Each of the four wheels of a pool robot turns on a fixed stub and needs something to keep it on. That makes 160,000 a year.

Take the stub's end face as the datum. The stub is 24 mm across, with a pilot hole for a 4.2 mm thread-forming screw in its middle and two holes of 3.3 mm, 3 mm deep, 7 mm either side of it. A fixed plastic bush round the stub ends flush with it. The wheel's hub turns on that bush at 22 rpm; its end face, from 30 to 35.6 mm across, lies 0.5 mm below the datum.

Ribs on the wheel turn past 25 mm from the axis. A cover leaves 8 mm above the datum, screw head included.

If someone picks up the flooded robot by one wheel, the hub pushes outward with 160 N. It runs wet, with grit, and is never greased.

The wheel may rub on this part, so it is acetal, which slides on plastic without grease. It is a plain disc, 42 mm across and 3 mm thick: wide enough to cover the hub's whole end face, and at least 4 mm clear of the wheel's ribs.

Rubbing would also turn the disc and loosen its screw. Two pegs, 3 mm across and 2.5 mm long, enter the stub's holes and stop that. They are shorter than the holes, so the disc lies flat on the stub.

At 160 N the disc bends about its screw head. Half the load, 80 N, acts about 8 mm outside the head's support; over 56 mm³ that gives 11 MPa on average, and perhaps three times that beside the screw, which acetal still bears.

It is injection moulded, parted at its inner face. The outer edge has a 0.8 mm chamfer.

CAD program (CadQuery, mm):

```python
"""Wheel disc."""

import math
import cadquery as cq

WALL = 3
CLEAR = {2.9: 3.3, 3.5: 3.9, 4.2: 4.6}


def tan(degrees):
    return math.tan(math.radians(degrees))


def post(d, root, tip, at, draft):
    """A round post along z, d across at its tip and wider toward its root."""
    h = abs(tip - root)
    return cq.Solid.makeCone(
        d / 2 + h * tan(draft), d / 2, h, cq.Vector(*at, root), cq.Vector(0, 0, tip - root)
    )


result = (
    cq.Workplane("XY")
    .circle(21)
    .extrude(WALL)
    .faces(">Z")
    .edges()
    .chamfer(0.8)
    .faces(">Z")
    .workplane(origin=(0, 0, WALL))
    .hole(CLEAR[4.2])
)
for x in (-7, 7):
    result = result.union(cq.Workplane(obj=post(3, 0, -2.5, at=(x, 0), draft=2)))
```
